- Job: top platform of a small tracked robot; it joins the two sides and carries the owner's electronics, 0.3 kg in all.
- Datum: centre of the platform, x across, y along.
- Four brackets bear on the underside. Their M4 screws stand at x ±33.5, y ±48.5 mm, with 12 mm washers.
- Motor leads come up at x ±33.5, y 0: two a side, 1.4 mm thick, with plugs 2.5 mm square.
- Boards to fix: Arduino Uno R3 (68.6 x 53.4 mm, standard holes) and L298N driver (43 x 43 mm, holes on a 37 mm square), both at once.
- An SG90 micro servo, which drops into a window of 23 x 12.5 mm, screws 28 mm apart, may take the driver's place.
- Room: 95 mm across, 155 mm along.
- Dry indoor use. Hole patterns may change between batches.
- 5,000 a year.

The load is small: 3 N in the middle of the 97 mm between screws gives 73 N mm, under 1 MPa in 3 mm plywood. What matters is the hole pattern, and that may change, so the deck is laser cut with no tool to alter.

It measures 78 x 136 mm with 2 mm corners. The Uno lies across the middle and the driver beside it, together 97 mm of the length. The driver's four holes surround the servo window, as only one of the two is fitted there. The servo's screw holes are 2.5 mm, which leaves a 1.25 mm web beside the window.

Bracket holes are 4.3 mm for M4. The two lead holes are 6 mm, so the plugs pass one after the other. The Uno covers the whole right hole and 1.6 mm of the left one, so the leads must be drawn up before it is fitted, and it must stand on 10 mm spacers to let them out under its edge. Spare holes of 3.4, 4.3, 5 and 10 mm take whatever else the owner adds.

The model, in FreeCAD:

```python
"""Deck."""

import FreeCAD as App
import Part
from FreeCAD import Vector

PLY = 3
CORNER_R = 2
FRAME_L = 136
DECK_W = 78
BRACKET_Y = 48.5
DECK_SCREW_X = 33.5
M3_HOLE, M4_HOLE = 3.4, 4.3
LEAD_HOLE = 6
SERVO_Y = 54
SERVO_WINDOW = (23, 12.5)           # SG90 micro servo
SERVO_PITCH = 28                    # SG90 micro servo
SERVO_HOLE = 2.5                    # leaves a web beside the window
UNO_PATTERN = [(13.97, 2.54), (15.24, 50.8), (66.04, 7.62), (66.04, 35.56)]   # Arduino Uno R3, from the corner at its power jack
UNO_CORNER = (36.5, 23.5)           # the board lies across the deck, its sockets to the right
UNO_HOLES = [(UNO_CORNER[0] - u, UNO_CORNER[1] - v) for u, v in UNO_PATTERN]
SPARE_SHIFT = 41                    # the first two of those holes are repeated as spares
DRIVER_AT, DRIVER_PITCH = (-1.5, 45.5), 37      # L298N module, 43 x 43
END_HOLE_Y = 58.5
BOARD_HOLES = {
    10: [(0, -28.5), (0, 23.5)],
    5: [(x, -58) for x in (-23, -7, 11, 26.5)],
    M4_HOLE: [(0.5, -60.5), (0.5, -40.5)],
    M3_HOLE: [*UNO_HOLES, *[(x - SPARE_SHIFT, y) for x, y in UNO_HOLES[:2]], (32.5, -21)],
}


def hole(diameter, x, y):
    return Part.makeCylinder(diameter / 2, PLY + 2, Vector(x, y, -1))


deck = Part.makeBox(DECK_W, FRAME_L, PLY, Vector(-DECK_W / 2, -FRAME_L / 2, 0))
corners = [e for e in deck.Edges if abs(e.BoundBox.ZLength - PLY) < 0.01]
deck = deck.makeFillet(CORNER_R, corners)

cutters = []
for side in (-1, 1):
    for y in (BRACKET_Y, END_HOLE_Y):
        cutters.append(hole(M4_HOLE, side * DECK_SCREW_X, -y))
        cutters.append(hole(M4_HOLE, side * DECK_SCREW_X, y))
    for end in (-1, 1):
        cutters.append(hole(M4_HOLE,
                            DRIVER_AT[0] + side * DRIVER_PITCH / 2,
                            DRIVER_AT[1] + end * DRIVER_PITCH / 2))
    cutters.append(hole(LEAD_HOLE, side * DECK_SCREW_X, 0))
    cutters.append(hole(SERVO_HOLE, side * SERVO_PITCH / 2, SERVO_Y))
for diameter, places in BOARD_HOLES.items():
    for x, y in places:
        cutters.append(hole(diameter, x, y))
cutters.append(Part.makeBox(SERVO_WINDOW[0], SERVO_WINDOW[1], PLY + 2,
                            Vector(-SERVO_WINDOW[0] / 2, SERVO_Y - SERVO_WINDOW[1] / 2, -1)))

result = deck.cut(cutters)
Part.show(result)
```
